Two lifting chains run from a hoist along an overhead bar and turn down over two sheaves. A pair of upright plates, 82 mm apart, carries the sheaves. Design the plate; 80 a year.

Datum: y along the bar from midway between the falls, z up.
- Bar underside: z = 535, welded.
- Hoist's connecting plate: face at y = -938, centred at z = 363, welded.
- Sheave axles, 25 mm: y = -783.5 and 676.5, z = 310. Each carries 7.4 kN down and 7.4 kN toward the hoist.
- Falls at y = ±730. Below each, a 70 mm long stop plate is welded on at z = 170.
- Chains run level at z = 363 between the plates, on cross rods at y = -400, -50 and 300.
- Keep 25 mm clear of 32 mm shafts across the frame at y = ±597, z = 165 and 278.

One plate has to reach up to the bar, along to the hoist and down to the stops, past shafts that lie between. Laser cutting makes that outline in one piece of 8 mm S235.

The long strip is 80 mm deep, from z = 323 to 403. It encloses the chain run and passes 29 mm above the upper shafts. Two ears, 100 mm wide, rise to the bar beside the axles. Two lobes drop to z = 170, each ending in a 73 mm edge centred on its fall. The far lobe starts at y = 641.5, 28 mm from the shafts.

Each axle's resultant is 10.5 kN, half of it on each plate: 5.2 kN / (25 x 8 mm) = 26 MPa in the hole. The chain's pull compresses the strip by 3.7 kN a plate between the axles. From the axle nearer the hoist to the hoist both pulls add, to 7.4 kN a plate. Between cross rods 350 mm apart it would buckle at about 58 kN.

The axle holes are drilled and reamed in line after welding, so that the sheaves run true.

CAD program (CadQuery, mm):

```python
"""Chain beam, drawn flat: x here is the brief's y, y here is the brief's z, and z is the plate's thickness."""

import math
import cadquery as cq

SIDES = (-1, 1)
LEAD_IN = 0.8
OVERRUN = 15  # from the hoist's limit switch to the buffers on the chains, at both ends of the stroke
PIN_D = 25
UPPER_Z = 595
LOAD_BAR = (120, 120, 5, 1956)  # w, h, wall, length
BAR_BOTTOM = UPPER_Z - LOAD_BAR[1] / 2
HOIST_Y = -1125
HOIST_BACK = 175
CHAIN_PITCH, CHAIN_W, POCKETS = 21, 24, 5  # 7 x 21 chain to EN 818-7
CHAIN_Y = 730
CHAIN_R = POCKETS * CHAIN_PITCH / math.pi
OUTPUT_AT = (65, 330)
CHAIN_Z = OUTPUT_AT[1] + CHAIN_R
SHEAVE_POCKETS = 8
SHEAVE_R = SHEAVE_POCKETS * CHAIN_PITCH / math.pi
SHEAVE_Y, SHEAVE_Z = [s * CHAIN_Y - SHEAVE_R for s in SIDES], CHAIN_Z - SHEAVE_R
ANCHOR_UP = 50
ANCHOR_HEAD = (45, 45)
CHAIN_BUFFER = (CHAIN_W + 2, 60, 50)
ANCHOR_TOP = ANCHOR_UP + ANCHOR_HEAD[1]
CHAIN_GUIDE = (106, 70, 10)
GUIDE_T, GUIDE_Z, GUIDE_EAR, GUIDE_HEEL = 8, (323, 403), (-10, 90), -35  # ear and heel from the sheave's axis
GUIDE_LOBE = ANCHOR_TOP + CHAIN_BUFFER[2] + OVERRUN + CHAIN_GUIDE[2]
GUIDE_HOLES = [(y, SHEAVE_Z) for y in SHEAVE_Y]
MOUTH_PLATE = (170, 104, 12)


def plate(points, t):
    """A polygonal plate; a third number rounds that corner."""
    piece = cq.Workplane("XY").polyline([p[:2] for p in points]).close().extrude(t)
    for x, y, r in (p for p in points if len(p) == 3):
        piece = piece.edges(cq.selectors.NearestToPointSelector((x, y, t / 2))).fillet(r)
    return piece


start, (low, high), (near, far), (front, back) = HOIST_Y + HOIST_BACK + MOUTH_PLATE[2], GUIDE_Z, SHEAVE_Y, GUIDE_EAR
lobe = lambda y: [(y + GUIDE_HEEL, low, 15), (y + GUIDE_HEEL, SHEAVE_Z - 25, 30), (y + 2 * SHEAVE_R - back, GUIDE_LOBE), (y + back, GUIDE_LOBE)]
under = [(start, low), *lobe(near), (near + back, low, 15), *lobe(far)]
over = [(far + back, BAR_BOTTOM), (far + front, BAR_BOTTOM), (far + front, high, 40), (near + back, high, 40), (near + back, BAR_BOTTOM),
        (near + front, BAR_BOTTOM), (near + front, high, 40), (start, high)]

result = (
    plate(under + over, GUIDE_T)
    .faces(">Z")
    .workplane(origin=(0, 0, GUIDE_T))
    .pushPoints(GUIDE_HOLES)
    .cskHole(PIN_D, PIN_D + 2 * LEAD_IN, 90)
)
```
